This plate closes the rear opening of a robot's base and carries its sockets and two circuit boards. Datum: middle of the opening, x across, y up, in mm.

- Opening 224 x 102; M5 threads round it at x −122, 0 and 122, y ±59. A soft gasket lies between.
- Power socket at (−54, −22): body 85.4 x 34.4 through the plate, M4 screws 103 x 32 apart.
- Round sockets: M24 at (55, −22) and (48, 30); M20 battery holder at (88, 30).
- Six M12 push buttons at y 33, 18 apart, from x −89 to 1.
- M3 board posts at x −101 and 13, y 12 and 42; and at x 26 and 102, y −43 and 3.
- M5 earth screw at (14, −8).
- IP67; coolant drips from above. Plugs are pushed in by hand.
- 1,200 a year.

Nearly everything here is a hole in a flat face, so the plate is laser cut from steel sheet, bent once and painted. A new socket layout then needs no new tool. The back is masked round the earth screw, 12 mm across, since paint there could leave the plate unearthed.

The sheet is 2.66 mm thick, to stay flat on the gasket between screws 122 mm apart and when plugs are pushed home. It measures 266 mm across and about 144 mm high, which leaves at least 17 mm of flat land round the opening for the gasket.

The top edge is bent outward into a visor, 28 mm deep including the sheet. It leads drips past the joints between sockets and plate, and stiffens the long edge. The bend has an inner radius of one sheet thickness.

Holes for threaded sockets and buttons are 0.3 mm over their threads, so that the seals sit centred. Screw holes have normal clearance: 5.5, 4.5 and 3.4 mm. The power socket's cut-out is 86 x 35 mm with 3 mm corners.

The model, in FreeCAD:

```python
"""Connector plate."""

import math
import FreeCAD as App
import Part
from FreeCAD import Vector

CLEARANCE = {3: 3.4, 4: 4.5, 5: 5.5, 6: 6.6, 8: 9, 10: 11, 12: 13.5, 16: 18.5}

PLATE_SCREWS = [(y, z) for y in (-122, 0, 122) for z in (-59, 59)]
PLATE_SHEET, PLATE_WIDTH, PLATE_LOW, PLATE_HIGH, VISOR = 2.66, 266, -70, 71, 28
POWER_SOCKET = (-54, -22)
POWER_CUTOUT = (86, 35)
POWER_SCREWS = [(POWER_SOCKET[0] + x, POWER_SOCKET[1] + y) for x in (-51.5, 51.5) for y in (-16, 16)]
SIGNAL_SOCKET = (55, -22)
SUPPLY_SOCKET = (48, 30)
SIGNAL_THREAD = 24
PANEL_PLAY = 0.3
EARTH_STUD = (14, -8)
BUTTON_PITCH = 18
BUTTON_THREAD = 12
BRAKE_BOARD_AT = (-44, 27)
BRAKE_BOARD_HOLES = [(x, y) for x in (-57, 57) for y in (-15, 15)]
BUTTONS = [((k - 2.5) * BUTTON_PITCH, 6) for k in range(6)]
MEASURING_BOARD_AT = (64, -20)
MEASURING_BOARD_HOLES = [(x, y) for x in (-38, 38) for y in (-23, 23)]
BATTERY_AT = (88, 30)
BATTERY_THREAD = 20


def plate_holes():
    """Diameter and places of the connector plate's round holes."""
    at = lambda middle, points: [(middle[0] + x, middle[1] + y) for x, y in points]
    return [
        (CLEARANCE[5], [*PLATE_SCREWS, EARTH_STUD]),
        (CLEARANCE[4], POWER_SCREWS),
        (SIGNAL_THREAD + PANEL_PLAY, [SIGNAL_SOCKET, SUPPLY_SOCKET]),
        (BATTERY_THREAD + PANEL_PLAY, [BATTERY_AT]),
        (BUTTON_THREAD + PANEL_PLAY, at(BRAKE_BOARD_AT, BUTTONS)),
        (CLEARANCE[3], at(BRAKE_BOARD_AT, BRAKE_BOARD_HOLES) + at(MEASURING_BOARD_AT, MEASURING_BOARD_HOLES)),
    ]


t = PLATE_SHEET


def point(y, z):
    """A point of the plate's profile, at its left end."""
    return Vector(-PLATE_WIDTH / 2, y, z)


def bend(r):
    """Start, middle and end of the bend at radius r."""
    y, z = PLATE_HIGH - t, 2 * t
    s = r * math.sqrt(0.5)
    return point(y, z - r), point(y + s, z - s), point(y + r, z)


outer, inner = bend(2 * t), bend(t)
profile = Part.Wire([
    Part.makeLine(point(PLATE_LOW, 0), outer[0]),
    Part.Arc(*outer).toShape(),
    Part.makeLine(outer[2], point(PLATE_HIGH + t, VISOR)),
    Part.makeLine(point(PLATE_HIGH + t, VISOR), point(PLATE_HIGH, VISOR)),
    Part.makeLine(point(PLATE_HIGH, VISOR), inner[2]),
    Part.Arc(*reversed(inner)).toShape(),
    Part.makeLine(inner[0], point(PLATE_LOW, t)),
    Part.makeLine(point(PLATE_LOW, t), point(PLATE_LOW, 0)),
])
plate = Part.Face(profile).extrude(Vector(PLATE_WIDTH, 0, 0))

for d, points in plate_holes():
    plate = plate.cut([Part.makeCylinder(d / 2, t + 2, Vector(x, y, -1)) for x, y in points])

w, h = POWER_CUTOUT
cutout = Part.makeBox(w, h, t + 2, Vector(POWER_SOCKET[0] - w / 2, POWER_SOCKET[1] - h / 2, -1))
cutout = cutout.makeFillet(3, [e for e in cutout.Edges if e.BoundBox.ZLength > t])
plate = plate.cut(cutout)

result = plate
Part.show(result)
```
